Route a bare conductor from a chip pin at the rear of a small robot to a leg under its belly. It feeds the left motor, 33 mA at most.

All positions are from the middle of the body's underside.
- Start: the tail of pin 5, 13.6 mm back and 3.8 mm right, hanging from 6.6 down to 4.1 mm above the underside. Another wire is already soldered to it, 5.8 mm up.
- End: a leg of 0.6 mm square wire, 1.0 mm ahead and 3.8 mm left.
- The body ends 10.3 mm back. The left legs stand in a row 3.8 mm from centre, at 2.54 mm pitch.
- An insulated wire 1.1 mm thick lies against the underside, down to 1.2 mm below it.
- Another bare wire runs lengthwise, 0.55 mm left of centre and 1.5 mm below the underside.

Keep about 1 mm of air to other bare metal. The robot vibrates. 20 a year.

The route has to go round the body's rear end and then forward between a row of legs and another bare wire. I choose 0.45 mm tinned copper: stiff enough to hold its place over the 26 mm or so between its two joints, soft enough to bend on a 0.8 mm radius.

It starts across the rear edge of the pin's tail, 4.85 mm up, below the joint that is already there. From there it crosses to the left and slopes down behind the body, over 1.4 mm clear of it.

Under the belly it runs 1.5 mm down, just below the insulated wire, and 2 mm left of centre. That lane leaves 1.0 mm of air to the other bare wire and 1.3 mm to the legs. At the end it turns left, passes along the front face of its leg and stops 0.7 mm beyond the leg's middle, so the solder can wrap it. The wire bender repeats these bends better than pliers would.

CAD program (FreeCAD, mm):

```python
"""Left output wire."""

import math

import FreeCAD as App
import Part
from FreeCAD import Vector

PITCH = 2.54
ROW_Y = 7.62 / 2
POSITIONS = 8
CHASSIS_H, DECK_H = 3.2, 3.4
DECK_TOP = CHASSIS_H + DECK_H
DECK_SHIFT = 0.4  # the deck's contacts stand ahead of the posts
POST = 0.6  # the stock square wire nearest to a wire-wrap post's 0.64
CLIP_L = 1.7
CLIP_T = 0.25
TAIL_L = 2.5
TAIL_W = 0.5
WIRE_D = 0.45
WIRE_R = 0.8
UPPER_Z = -1.5  # the level at which the bare wire passes under the chassis
LEFT_RUN_Y = 2  # and its lane
OVERRUN = 0.7  # of a soldered end beyond a post


def pocket_x(position):
    return (position - (POSITIONS + 1) / 2) * PITCH


def post_x(position):
    return pocket_x(position) - CLIP_L / 2 + CLIP_T + POST / 2


def contact_x(position):
    """Positions 0 and -1 are the chip socket's overhanging ones."""
    return pocket_x(position) + DECK_SHIFT


ON_POST = (POST + WIRE_D) / 2  # from a post's middle to that of a wire that lies against it
ON_TAIL = (TAIL_W + WIRE_D) / 2
PAST = ROW_Y + OVERRUN  # a wire's end, just beyond its post
END_Z = DECK_TOP - TAIL_L * 0.7  # a level on the overhanging tails
INNER_TAIL_X, OUTER_TAIL_X = contact_x(0) - ON_TAIL, contact_x(-1) - ON_TAIL
FEED_X = post_x(5) + ON_POST

# pin 5 to left leg 5
corners = [
    Vector(OUTER_TAIL_X, -PAST, END_Z),
    Vector(OUTER_TAIL_X, LEFT_RUN_Y / 2, END_Z),
    Vector(INNER_TAIL_X, LEFT_RUN_Y, UPPER_Z),
    Vector(FEED_X, LEFT_RUN_Y, UPPER_Z),
    Vector(FEED_X, PAST, UPPER_Z),
]
radius = WIRE_R

# straight runs joined by tangent arcs
edges = []
start = corners[0]
for before, corner, after in zip(corners, corners[1:], corners[2:]):
    u = (corner - before).normalize()
    v = (after - corner).normalize()
    half_turn = u.getAngle(v) / 2
    setback = radius * math.tan(half_turn)
    arc_start = corner - u * setback
    arc_end = corner + v * setback
    inward = (v - u).normalize()
    arc_middle = corner + inward * (radius / math.cos(half_turn) - radius)
    edges.append(Part.LineSegment(start, arc_start).toShape())
    edges.append(Part.Arc(arc_start, arc_middle, arc_end).toShape())
    start = arc_end
edges.append(Part.LineSegment(start, corners[-1]).toShape())
path = Part.Wire(edges)

profile = Part.Wire([Part.makeCircle(WIRE_D / 2, corners[0], corners[1] - corners[0])])
wire = path.makePipeShell([profile], True, False)

result = wire
Part.show(result)
```
